This blade casts the shadow on a sundial for 50 degrees north and folds flat to the east. Measured from the dial's centre and its top surface, the sloping edge must aim at a point 8.7 mm south, and its shadow must reach a circle of 23 mm radius even at midsummer noon. It turns in two lugs 1.5 mm thick, centred 9 mm south and 4.4 mm north, with 1.2 mm holes 2 mm up and rounded tops of 2 mm radius. Upright, it rests against a horn on the north lug, whose face is 0.6 mm west of the axis and ends 5.5 mm up. A bowed spring presses upward with 8.5 N midway between the lugs, its top 1.4 mm up, and must hold the blade both upright and folded. Folded, it may reach 29.5 mm east. Its tip must take 20 N down or along the noon line and 5 N sideways. A compass is near; 300 a year.

Two limits set the height. The midsummer noon shadow needs a tip about 24 mm up, and the folded reach allows 31.5 mm. The tip is at 30.4 mm, so the shadow passes the circle by 9 mm and the folded blade ends 28.4 mm from the axis.

It is cut from 1.2 mm half-hard C260 brass, non-magnetic, and polished. The foot, style and journals are milled, because they set the angle and the fit.

The foot is 1.2 mm square about the axis, so the spring finds a flat both upright and folded. Its eastern corner, which rides over the spring, has a 0.1 mm chamfer.

The journals are part of the blade, 1.1 mm across, with 0.75 mm fillets. A 20 N push along the noon line, with the spring's share, loads one with about 47 N and 230 MPa. Half-hard C260 yields at about 360 MPa; soft sheet yields at 150 MPa or less, and its journals would bend.

A spur starts 4.3 mm up, clears the north lug's top by 0.3 mm and meets the horn. The back edge is scrolled.

The model, in FreeCAD:

```python
"""Gnomon."""

from math import copysign, radians, sqrt, tan
import FreeCAD as App
import Part
from FreeCAD import Vector

LATITUDE = 50
ROOT_X = -8.7  # the style and the hour lines start here
AXIS_H = 2
LUG_T, LUG_X = 1.5, (-9, 4.4)
JOURNAL_D = 1.1
JOURNAL_FILLET = 0.75
BLADE_T, TIP_H, SPUR_H = 1.2, 30.4, 4.3
FOOT_H = AXIS_H - BLADE_T / 2  # the foot is square about the axis: the leaf holds it against the stop, or folded
SHOULDER = 1.4  # from the middle of a lug to the journal's shoulder
FOOT_X = (LUG_X[0] + SHOULDER, LUG_X[1] - SHOULDER)
JOURNAL_X = (LUG_X[0] - LUG_T / 2, LUG_X[1] + LUG_T / 2)  # the journals end flush with the lugs
HEEL_H = 2.7
FOOT_CHAMFER = 0.1  # on the eastern corner, which rides over the leaf
BACK_EDGE = [(17.4, 29.7, -0.9), (15.6, 25.1, -7), (15.9, 24.1), (14.1, 22.8), (13.6, 20, 2.6), (14.7, 19.6), (14.3, 17.9, -2),
             (12.7, 18.2), (11.9, 15.3, -3.5), (4.2, 7.5), (5.3, SPUR_H, -4)]


def profile(points):
    """Closed outline through the points; a third number is the radius of the arc that ends there, + anticlockwise."""
    edges = []
    first = start = Vector(points[0][0], points[0][1], 0)
    for p in points[1:]:
        end = Vector(p[0], p[1], 0)
        if len(p) == 3:
            chord = end - start
            sagitta = abs(p[2]) - sqrt(p[2] ** 2 - (chord.Length / 2) ** 2)
            bulge = Vector(chord.y, -chord.x, 0) * (copysign(sagitta, p[2]) / chord.Length)
            edges.append(Part.Arc(start, (start + end) * 0.5 + bulge, end).toShape())
        else:
            edges.append(Part.LineSegment(start, end).toShape())
        start = end
    edges.append(Part.LineSegment(start, first).toShape())
    return Part.Face(Part.Wire(edges))


def style_point(h):
    return ROOT_X + h / tan(radians(LATITUDE)), h


def gnomon_outline():
    """x along the noon line, y above the plate."""
    south, north = JOURNAL_X
    stub_top, shoulder, r = AXIS_H + BLADE_T / 2, FOOT_X[1], JOURNAL_FILLET
    return profile([(south, FOOT_H), (south, HEEL_H), style_point(HEEL_H), style_point(TIP_H), *BACK_EDGE,
                    (shoulder + r, SPUR_H), (shoulder, SPUR_H - r, r),
                    (shoulder, stub_top + r), (shoulder + r, stub_top, r), (north, stub_top), (north, FOOT_H)])


def journal_cutter(x):
    """Ring about the axis, centred on x, that turns a journal with filleted ends."""
    r, low = JOURNAL_FILLET, AXIS_H + JOURNAL_D / 2
    top = low + r + 0.05
    south, north = x - LUG_T, x + LUG_T
    return (
        profile([(south, top), (south, low + r), (south + r, low, r), (north - r, low), (north, low + r, r), (north, top)])
        .revolve(Vector(0, AXIS_H, 0), Vector(1, 0, 0), 360)
    )


gnomon = gnomon_outline().translated(Vector(0, 0, -BLADE_T / 2)).extrude(Vector(0, 0, BLADE_T))
foot_edges = [e for e in gnomon.Edges if all(abs(v.Y - FOOT_H) < 1e-6 and v.Z > 0 for v in e.Vertexes)]
gnomon = gnomon.makeChamfer(FOOT_CHAMFER, foot_edges)
for x in (FOOT_X[0] - LUG_T, FOOT_X[1] + LUG_T):
    gnomon = gnomon.cut(journal_cutter(x))

result = gnomon.removeSplitter()
Part.show(result)
```
